A rotary sensor reads a knee hinge through a small coupling and must sit on the hinge's axis. Positions are from that axis, heights from the calf tube's centreline outwards.

- Seat: a 19 × 12.7 mm boss, 18 mm high, centred 33 mm towards the foot. It has an M6 thread in the middle and a 3 mm dowel 6.2 mm either side of it, along the tube.
- Sensor: 19.05 mm pilot, flange 22.2 mm across and 1.6 mm thick. The flange's seat is 21 mm high. The sensor must be turned to zero it, then held.
- The hinge turns below, up to 11.5 mm high.
- Plastic cover: M3 screws at 44.5 mm towards the foot, and at 4 mm towards the hip and 22 mm down.
- 1,500 a year.

The seat is 18 mm high and the sensor's flange sits at 21, so a flat 3.04 mm plate bridges the two without a bend. It stays 6.5 mm clear of the hinge. It is laser cut from DC01 and zinc plated.

Accuracy lies in three holes, which are reamed in one jig: the 19.1 mm pilot and two 3.03 mm dowel holes. The M6 screw passes through 6.6 mm and only clamps.

Three M2.5 threads on a 12.5 mm radius hold the flange. Their 5 mm heads overlap its rim by about 1 mm, so slackening them lets the sensor turn for zeroing. The plate has a 17 mm radius round the pilot, which leaves over 3 mm of metal outside those threads.

Two tapering arms reach the cover's M3 threads. The one towards the foot also sits on the boss.

The part in build123d (millimetres):

```python
"""Sensor mount. The origin is on the hinge's axis, level with the boss's top, 18 mm out from the calf tube's centreline; x runs towards the hip, y up and z outwards."""

from math import acos, atan2, cos, degrees, dist, radians, sin
from build123d import *

SIDES = (-1, 1)
CLEAR = {2.5: 2.9, 3: 3.4, 4: 4.5, 5: 5.5, 6: 6.6}  # clearance holes
PLATE_T = 3.04
POD_SCREWS, POD_BOSS = [(4, -22), (-44.5, 0)], 33
DOWEL_D = 3
POD_DOWELS = [(e * 6.2, 0) for e in SIDES]
POT_PILOT = 19.05
POT_CLEAT_R = 12.5


def polar(r, angle, centre=(0, 0)):
    return (centre[0] + r * cos(radians(angle)), centre[1] + r * sin(radians(angle)))


def belt(big, small):
    """Two circles and their common tangents."""
    (a, ra), (b, rb) = big, small
    way, spread = degrees(atan2(b[1] - a[1], b[0] - a[0])), degrees(acos((ra - rb) / dist(a, b)))
    with BuildSketch() as shape:
        with BuildLine():
            ThreePointArc(polar(ra, way + spread, a), polar(ra, way + 180, a), polar(ra, way - spread, a))
            ThreePointArc(polar(rb, way + spread, b), polar(rb, way, b), polar(rb, way - spread, b))
            for s in SIDES:
                Line(polar(ra, way + s * spread, a), polar(rb, way + s * spread, b))
        make_face()
    return shape.sketch


POT_CLEATS = [polar(POT_CLEAT_R, a) for a in (90, 210, 330)]
MOUNT_SEATS = {(0, 0): POT_PILOT + 0.05, **{(x - POD_BOSS, y): DOWEL_D + 0.03 for x, y in POD_DOWELS}}  # reamed

with BuildPart() as mount:
    with BuildSketch():
        add(belt(((0, 0), 17), (POD_SCREWS[0], 4.5)))
        add(belt(((-15, 0), 11), (POD_SCREWS[1], 5.5)))
        for places, d in (*[([p], d) for p, d in MOUNT_SEATS.items()], ([(-POD_BOSS, 0)], CLEAR[6]), (POD_SCREWS, 3), (POT_CLEATS, 2.5)):
            with Locations(places):
                Circle(d / 2, mode=Mode.SUBTRACT)
    extrude(amount=PLATE_T, dir=(0, 0, 1))

result = mount.part
```
